- Holds a vending machine's power and control units; 200 a year.
- Stands on a steel shelf; room 430 wide, 470 high, 180 mm deep. Four 4.2 mm tapping screws from below, at x = 50 and 340, 50 and 100 mm ahead of the back.
- Datum: lower left corner of the back, seen from the front.
- Units on the back, by centre, with two 4.2 mm screws each: head drive (242, 339.5), 136 deep, and heater driver (330, 339.5), screws ±62 upright; 24 V supply (322, 142.5), ±113.5 upright; 12 V supply (118, 64.5), ±53.5 upright; rail (110, 342.5), ±77 level; rail behind the box (135, 275.5), ±77 level.
- Circuit board: centre (120, 195.5), nine standoffs at 95 x 60 pitch.
- Flat front cover: screws at x = 10 and 380, z = 40 and 377.5. The head drive's keypad shows through it.
- 44 leads leave to the rear.
- About 4 kg of units, 230 V: earthed.

230 V units need an earthed metal case, and at this volume a folded tray needs no tool. I use 1.5 mm DC01, laser cut, folded, welded at the corners and powder coated, with the earth stud's place masked. The cover lies on coated lips, so its screws don't surely earth it, and a loose 230 V wire could make it live. I therefore ask the cover's designer for an M4 earth stud on its inside, opposite the box's, with its place masked too. A 2.5 mm² lead joins the two studs; the box's, 12 mm long, holds both lugs, each under its own nut. The box must not be switched on without that lead.

The tray is 390 x 417.5 mm and 130 mm deep. The 136 mm head drive stands out through the cover, which puts its keypad in reach and saves depth for everything else. All four sides are folded up and meet at the corners, but the cover ties only the left and right ones together. With open corners, a single fold would join the box to its screwed-down bottom, and that is too weak: a 50 N push at the top edge puts 50 x 417.5 = 20 900 N mm on it, and 20 900 / (390 x 1.5² / 6) = 143 MPa, about where DC01 yields. So each corner has two 20 mm weld seams, one near the back and one near the front, 100 mm apart and laid before coating. Through them the left and right sides hold the bottom too: even without the fold's help, each lower seam bears only 20 900 / (2 x 100) = 105 N.

The left and right sides carry 18 mm lips for the cover's screws. Top and bottom have none, which leaves the units easier to reach.

Tapping screws cut their own thread in 3.2 mm holes, so no nuts are needed behind the back. The board's nine holes take press-in standoffs. One slot, 38 x 220 mm, lets all 44 leads out at the rear, beside the board.

The model, in CadQuery:

```python
"""Electrical box, drawn in the machine's coordinates: x to the right, y to the rear, z up. The brief's datum, the lower left corner of the back, lies at (30, 480, 1122.5)."""

import cadquery as cq

PLATE = 2.5  # carcass sheet
SHEET = 1.5  # the box's sheet
TAP_PILOT = 3.2
STUD = 4  # M4 self-clinching studs, and their holes
CEILING = 1120
SHELF = CEILING + PLATE
DECK_LIP = 18
EBOX, EBOX_BACK, EBOX_DEPTH = (30, 420, SHELF, 1540), 480, 130
EBOX_DUCT = (262, 300, 1160, 1380)
BOARD_AT = (150, 1318)
BOARD_SIZE = (200, 130)
DIN_AT = (140, 1465)
REAR_DIN_AT = (165, 1398)
KEYPAD_AT = (272, 1462)
HEATER_DRIVER_AT = (360, 1462)
SUPPLY_24_AT = (352, 1265)
SUPPLY_12_AT = (148, 1187)
CORNER_GAP = 0.2  # between the flanges that meet at a corner


def front(y):
    """The plane at y that faces the customer; its u is x and its v is z."""
    return cq.Workplane("XZ", origin=(0, y, 0))


def level(z):
    return cq.Workplane("XY", origin=(0, 0, z))


def grid(us, vs):
    return [(u, v) for u in us for v in vs]


def middle(edges):
    return (edges[0] + edges[1]) / 2, (edges[2] + edges[3]) / 2


EBOX_SCREWS = grid((80, 370), (EBOX_BACK - 100, EBOX_BACK - 50))
EBOX_COVER_SCREWS = grid((EBOX[0] + 10, EBOX[1] - 10), (EBOX[2] + 40, EBOX[3] - 40))
BOARD_SCREWS = grid(*[(5 - size / 2, 0, size / 2 - 5) for size in BOARD_SIZE])
KEYPAD, HEATER_DRIVER, SUPPLY_24, SUPPLY_12 = (68, 112, 136), (80, 112, 60), (95, 215, 30), (215, 95, 30)
UNIT_SCREWS = [(at[0], at[1] + v * (size[1] / 2 + 6)) for at, size in ((KEYPAD_AT, KEYPAD), (HEATER_DRIVER_AT, HEATER_DRIVER), (SUPPLY_24_AT, SUPPLY_24), (SUPPLY_12_AT, SUPPLY_12)) for v in (-1, 1)]
DIN_SCREWS, REAR_DIN_SCREWS = ([(at[0] + u, at[1]) for u in (-77, 77)] for at in (DIN_AT, REAR_DIN_AT))
BOX_EARTH_STUD = (60, 1405)  # also takes the cover's earth lead


def holes(plane, points, d, reach=4):
    """Cutters for holes through the sheet that lies on a plane."""
    return plane.pushPoints(points).circle(d / 2).extrude(reach, both=True)


def opening(plane, edges, radius=3, reach=4):
    """A cutter for a rectangular opening through the sheet that lies on a front plane."""
    return (
        plane.center(*middle(edges))
        .rect(edges[1] - edges[0], edges[3] - edges[2])
        .extrude(reach, both=True)
        .edges("|Y")
        .fillet(radius)
    )


width, height, depth = EBOX[1] - EBOX[0], EBOX[3] - EBOX[2], EBOX_DEPTH
t = SHEET


def block(x, y, z):
    """A block about the middle of the box."""
    u, v = middle(EBOX)
    return cq.Workplane("XY", origin=(u, EBOX_BACK - EBOX_DEPTH / 2, v)).box(x, y, z)


# the back with its left and right flanges, and their lips
sides = (
    block(width, depth, height - 4 * t)
    .edges("|Z")
    .fillet(2 * t)
    .cut(block(width - 2 * t, depth - 2 * t, height).edges("|Z").fillet(t))
    .cut(block(width - 2 * DECK_LIP, 10, height).translate((0, -depth / 2, 0)))
)

# the back with its bottom and top flanges
ends = (
    block(width - 4 * t, depth, height)
    .edges("|X and >Y")
    .fillet(2 * t)
    .cut(block(width, depth, height - 2 * t).edges("|X and >Y").fillet(t).translate((0, -t, 0)))
)

# the flanges reach on to the next; each corner is welded from outside, 20 long near the back and near the front
reach_on = 2 * (t + CORNER_GAP)
side_ears = block(width, depth - 4 * t, height - reach_on).cut(block(width - 2 * t, depth, height))
end_ears = (
    block(width - reach_on, depth - 2 * t, height)
    .translate((0, -t, 0))
    .cut(block(width, 2 * depth, height - 2 * t))
)

box = sides.union(ends).union(side_ears).union(end_ears)

box = (
    box.cut(opening(front(EBOX_BACK), EBOX_DUCT, 10))
    .cut(holes(front(EBOX_BACK), UNIT_SCREWS + DIN_SCREWS + REAR_DIN_SCREWS, TAP_PILOT))
    .cut(holes(front(EBOX_BACK), [(BOARD_AT[0] + u, BOARD_AT[1] + v) for u, v in BOARD_SCREWS], 4.2))
    .cut(holes(front(EBOX_BACK), [BOX_EARTH_STUD], STUD))
    .cut(holes(front(EBOX_BACK - EBOX_DEPTH), EBOX_COVER_SCREWS, TAP_PILOT))
    .cut(holes(level(SHELF), EBOX_SCREWS, TAP_PILOT))
)

result = box
```
